Each end of a metre-wide fork gripper needs a side piece that ties two welded bars together and closes their open ends. In side view, from the centre of the tool face with x backward and z up, the main beam is a 70 mm square tube centred at (−97, −4) with its faces turned 53° from level. The finger bar is a 40 x 40 x 4 angle whose outer corner is at (−260, −59). The grip lifts the angle with 870 N through four fingers, at about x = −370; four ribs between the ends share this load. Trays pass close by, so no sharp corners. The frame is painted, and 600 are needed a year.

Both bars end in one plane, so a flat plate across them does the whole job. I use S235, which welds to the bars, cut by laser because the outline has seven corners.

The outline runs round both sections and stands 6 mm or more outside them, which leaves a ledge for a fillet weld. All corners have a radius of 6 mm.

Strength hardly matters. If one cheek took a whole finger's 218 N, the moment at the beam's front corner would be 218 × 0.224 = 49 N m. On a section 4 mm thick and 154 deep that is about 3 MPa. The 4 mm thickness matches the angle's wall, so both sides of that weld heat alike.

Five holes of 5.5 mm are cut with the outline; neither bar needs them. The plate is tumbled before welding, then painted with the frame.

The part in build123d (millimetres):

```python
"""Cheek, lying flat: the origin and x are those of the side view, y is its z, and the thickness runs along z."""

import math
from collections import namedtuple
from build123d import *

Thread = namedtuple("Thread", "pitch core clear head key")
METRIC = {3: Thread(0.5, 2.5, 3.4, 5.5, 2.5), 4: Thread(0.7, 3.3, 4.5, 7, 3), 5: Thread(0.8, 4.2, 5.5, 8.5, 4), 6: Thread(1, 5, 6.6, 10, 5),
          8: Thread(1.25, 6.8, 9, 13, 6), 10: Thread(1.5, 8.5, 11, 16, 8), 12: Thread(1.75, 10.2, 13.5, 18, 10),
          14: Thread(2, 12, 15.5, 21, 12), 16: Thread(2, 14, 17.5, 24, 14)}


def grid(across, up, x=0.0, y=0.0):
    return [(x + i * across / 2, y + j * up / 2) for i in (-1, 1) for j in (-1, 1)]


def facing(way, x=0.0, y=0.0, z=0.0):
    """The plane through a point that looks along an axis. Its own x is the piece's x (y, if it looks along x)."""
    normal = [(1 if way[0] == "+" else -1) * (way[1] == axis) for axis in "XYZ"]
    return Plane((x, y, z), x_dir=(0, 1, 0) if way[1] == "X" else (1, 0, 0), z_dir=normal)


CHEEK_T = 4
CHEEK = [(-168, 48, 6), (-262, -20, 6), (-262, -96, 6), (-94, -96, 6), (-52, -60, 6), (-48, 6, 6), (-103, 44, 6)]
CHEEK_HOLES = [(-217, -65), *grid(20, 12, -186, -82)]


def outline(circles, inset=0.0):
    """The face inside a band laid anticlockwise round circles (x, y, radius); a negative radius is a hollow bend."""
    circles = [(Vector(x, y), r - inset) for x, y, r in circles]
    runs = []
    for (a, ra), (b, rb) in zip(circles, circles[1:] + circles[:1]):
        out = (b - a).normalized().rotate(Axis.Z, -math.degrees(math.acos((ra - rb) / (b - a).length)))
        runs.append((a + out * ra, b + out * rb, out))
    edges = []
    for (_, start, out), (end, on, _) in zip(runs[-1:] + runs[:-1], runs):
        edges += [Edge.make_tangent_arc(start, out.rotate(Axis.Z, 90), end), Edge.make_line(end, on)]
    return Face(Wire(edges))


def rod(plane, d, low, high):
    return Solid.make_cylinder(d / 2, high - low, plane.offset(low))


def pierced(plane, points, d, depth=20.0):
    """Laser-cut round holes, down from the plane."""
    add([rod(plane.shift_origin(plane.from_local_coords(p)), d, -depth, 0) for p in points], mode=Mode.SUBTRACT)


def plate(circles, t):
    """Starts a flat piece on z = 0, and gives its upper face."""
    extrude(outline(circles), t, dir=(0, 0, 1))
    return facing("+Z", z=t)


with BuildPart() as piece:
    pierced(plate(CHEEK, CHEEK_T), CHEEK_HOLES, METRIC[5].clear)

result = piece.part
```
